When a 200 A contact is pulled out of its bushing, an arc starts at the end of the copper. This part travels right behind the copper and has to help put the arc out, by filling the bushing's quenching tube and giving off gas. The tube is made for a 12.7 mm contact. Counting from the copper's end face, the standard allows 25 to 51 mm of length, and the plug's mouth lies at 50.5 mm; the part must not stick out of it. A glass-epoxy core, 6.35 mm across, runs up the middle to 46.5 mm, with a 5 mm waist from 32 to 38 mm, and the part has to hold on to it. It is also the first thing to find the bushing's hole. 30,000 are needed yearly.

Acetal gives off arc-cooling gas when it burns, and a fine melamine filler adds to it. It is injected straight over the core, so it shrinks into the waist and needs no glue.

Length is 50 mm: as much quenching length as fits while the tip stays 0.5 mm inside the mouth. The diameter is 12.5 mm, just under the contact's, so little room is left for the arc and the part should pass wherever the copper does.

The wall is 3.1 mm over the core and 3.75 at the waist. Under 4 mm it cools without deep sinks. The tip closes 3.5 mm thick over the core's end, and the gate sits there. The last 5 mm narrow to a rounded nose that finds the hole.

The part in OpenSCAD (millimetres):

```openscad
// Arc follower. Gives off the gas that puts out the arc. It ends inside the plug's mouth

$fn = 96;

CHAMFER = 0.5;
FOLLOWER_L = 50;
FOLLOWER_D = 12.5;
FOLLOWER_NOSE = 5;
NOSE_IN = 2;        // the nose's taper, on the radius
SHOULDER_R = 4;
TIP_R = 1.5;

PIN_D = 6.35;
PIN_IN = 17.5;
PIN_OUT = 46.5;
WAIST_AT = 32;
WAIST_L = 6;
WAIST_D = 5;

function arc(centre, r, from, to, steps = 24) =
    [for (i = [0:steps])
        let (a = from + (to - from) * i / steps)
        centre + r * [cos(a), sin(a)]];

// Glass-epoxy core; the follower shrinks into its waist. z = 0 is the copper's end face
module follower_pin() {
    rotate_extrude()
        polygon([
            [0, -PIN_IN],
            [PIN_D / 2, -PIN_IN],
            [PIN_D / 2, WAIST_AT],
            [WAIST_D / 2, WAIST_AT],
            [WAIST_D / 2, WAIST_AT + WAIST_L],
            [PIN_D / 2, WAIST_AT + WAIST_L],
            [PIN_D / 2, PIN_OUT - CHAMFER],
            [PIN_D / 2 - CHAMFER, PIN_OUT],
            [0, PIN_OUT]
        ]);
}

module follower_outside() {
    taper = atan(NOSE_IN / FOLLOWER_NOSE);
    shoulder = [FOLLOWER_D / 2 - SHOULDER_R,
                FOLLOWER_L - FOLLOWER_NOSE - SHOULDER_R * tan(taper / 2)];
    tip = [FOLLOWER_D / 2 - NOSE_IN - TIP_R * tan((90 - taper) / 2),
           FOLLOWER_L - TIP_R];

    rotate_extrude()
        polygon(concat(
            [[0, 0], [FOLLOWER_D / 2, 0]],
            arc(shoulder, SHOULDER_R, 0, taper),
            arc(tip, TIP_R, taper, 90),
            [[0, FOLLOWER_L]]
        ));
}

difference() {
    follower_outside();
    follower_pin();
}
```
